The left thigh of our toy robot needs a coloured cover on its outer side. It hides the head of the hip axle and the two wells through which the thigh is screwed together, and goes on last, for good.

Datum: hip axis at x = 0, y = 0; x to the back, y up, z outward from the thigh's middle plane. The seat is flat: z = 9.56 mm at y = 0, and 0.14 mm higher for each mm further down. It runs from y = -36 to +6. Its width spans x = -13 to 8.5 at the bottom, -12.6 to 12 at y = -16, ±10 at the hip and ±7 at the top.

The axle's head is 7 mm across, centred on the hip axis, and reaches z = 9.0. The wells are at (-5, -29) and (-2, -19), at least 5.06 mm wide over their first 3 mm and more than 15 mm deep. They run along z.

Dropped from 850 mm, the cover must stay on. 200,000 a year.

Since the cover is never removed, I glue it, and use the two wells both to place it and to hold the glue.

Two hollow pegs, 5 mm at the tip and 3 mm long, enter the wells with a little clearance for glue. They run along z, so they go straight in although the seat slopes.

The panel is 41 mm long and 22 mm wide, and keeps inside the flat all round. It is 3 mm thick at the rim with a 1.1 mm bevel. Behind, it is hollowed 1.2 mm deep, which leaves a 1.8 mm face and gives the axle's head more room. The pegs are bored 2.6 mm, so that no thick lump sinks the face.

It is injection moulded in ABS, which can be coloured in the mass and glued to. The mould parts on the sloping seat. Three slanting grooves, 0.5 mm deep, decorate the front.

The part in CadQuery (millimetres):

```python
"""Left thigh panel. Here y is measured from the floor: the hip axis is at x = 0, y = 132."""

import math
import cadquery as cq

OVER = 45
PIN_DRAFT = 0.55
THIGH_SCREWS = [(-5, 103, -7), (-2, 113, -6)]  # under the panel
PANEL = [(-4.6, 137), (4, 137), (8.3, 131), (9.6, 116), (6.3, 98), (1, 96), (-9.4, 96), (-12.5, 101), (-12.5, 113), (-8.4, 122), (-8, 133)]
PANEL_T, PANEL_SLOPE, PANEL_ROOT = 3, -0.14, 14.6 + 0.14 * 96


def tan(degrees):
    return math.tan(math.radians(degrees))


def oblong(x0, x1, y0, y1):
    return [(x0, y0), (x1, y0), (x1, y1), (x0, y1)]


def ring(points, z, grow=0.0, radius=0.0, slope=0.0):
    """An outline at level z (plus slope x y), grown all round, with round corners."""
    corners = [cq.Vector(*p) for p in points]
    hand = math.copysign(1, sum(a.cross(b).z for a, b in zip(corners, corners[1:] + corners[:1])))
    ways = [(b - a).normalized() for a, b in zip(corners, corners[1:] + corners[:1])]
    outs = [cq.Vector(w.y, -w.x, 0) * hand for w in ways]
    corners = [c + (outs[i - 1] + outs[i]) * (grow / (1 + outs[i - 1].dot(outs[i]))) for i, c in enumerate(corners)]
    corners = [cq.Vector(c.x, c.y, z + slope * c.y) for c in corners]
    if not radius:
        return cq.Wire.makePolygon(corners, close=True)
    arcs = []
    for before, corner, after in zip(corners[-1:] + corners, corners, corners[1:] + corners[:1]):
        a, b = (before - corner).normalized(), (after - corner).normalized()
        half = a.getAngle(b) / 2
        reach = min(radius / math.tan(half), 0.45 * (before - corner).Length, 0.45 * (after - corner).Length)
        middle = corner + (a + b).normalized() * (reach * (1 - math.sin(half)) / math.cos(half))
        arcs.append(cq.Edge.makeThreePointArc(corner + a * reach, middle, corner + b * reach))
    edges = []
    for arc, onward in zip(arcs, arcs[1:] + arcs[:1]):
        edges += [arc, cq.Edge.makeLine(arc.endPoint(), onward.startPoint())]
    return cq.Wire.assembleEdges(edges)


def pad(points, z0, z1, draft, grow=0.0, radius=0.0, bevel=0.0, slope=0.0, true_at=None):
    """An outline raised from z0 to z1, narrowing by the draft; it has its drawn size at true_at (z0 if not given). bevel breaks the far edge."""
    def level(z, less=0.0):
        run = z - (z0 if true_at is None else true_at)
        return ring(points, z, grow - less - run * tan(draft), radius, slope)
    levels = [level(z0), level(z1 - bevel), level(z1, bevel)] if bevel else [level(z0), level(z1)]
    return cq.Workplane(obj=cq.Solid.makeLoft(levels, True))


def post(at, d, z0, z1, draft=PIN_DRAFT):
    """A round boss or well, d across at z0, that widens toward z1."""
    return cq.Workplane(obj=cq.Solid.makeCone(d / 2, d / 2 + (z1 - z0) * tan(draft), z1 - z0, cq.Vector(*at, z0)))


def peg(at, d, z0, z1, draft=PIN_DRAFT):
    """A round peg or hole, d across at z0, that narrows toward z1."""
    return post(at, d, z0, z1, -draft)


def panel_skin():
    top = PANEL_ROOT + PANEL_T
    skin = pad(PANEL, 14, top, radius=3, bevel=1.1, slope=PANEL_SLOPE, true_at=PANEL_ROOT, draft=1.5)
    for y in (101, 105.5, 110):
        groove = [(-9, y), (3, y + 3), (3, y + 4.8), (-9, y + 1.8)]
        skin = skin.cut(pad(groove, top - 0.5, top + 1, slope=PANEL_SLOPE, draft=-15))
    return skin


def panel_room():
    room = pad(oblong(-18, 17, 90, 143), 10, PANEL_ROOT + 0.04, slope=PANEL_SLOPE, draft=4)
    room = room.union(pad(PANEL, PANEL_ROOT - 1, PANEL_ROOT + PANEL_T - 1.8, grow=-2, radius=1.5, slope=PANEL_SLOPE, draft=12))
    for x, y, _ in THIGH_SCREWS:  # two pegs, glued into the thigh's wells
        level = PANEL_ROOT + PANEL_SLOPE * y
        room = room.cut(post((x, y), 5, level - 3, OVER))
        room = room.union(peg((x, y), 2.6, level - 4, level + 1))
    return room


skin = panel_skin()
room = panel_room()

result = skin.cut(room)
```
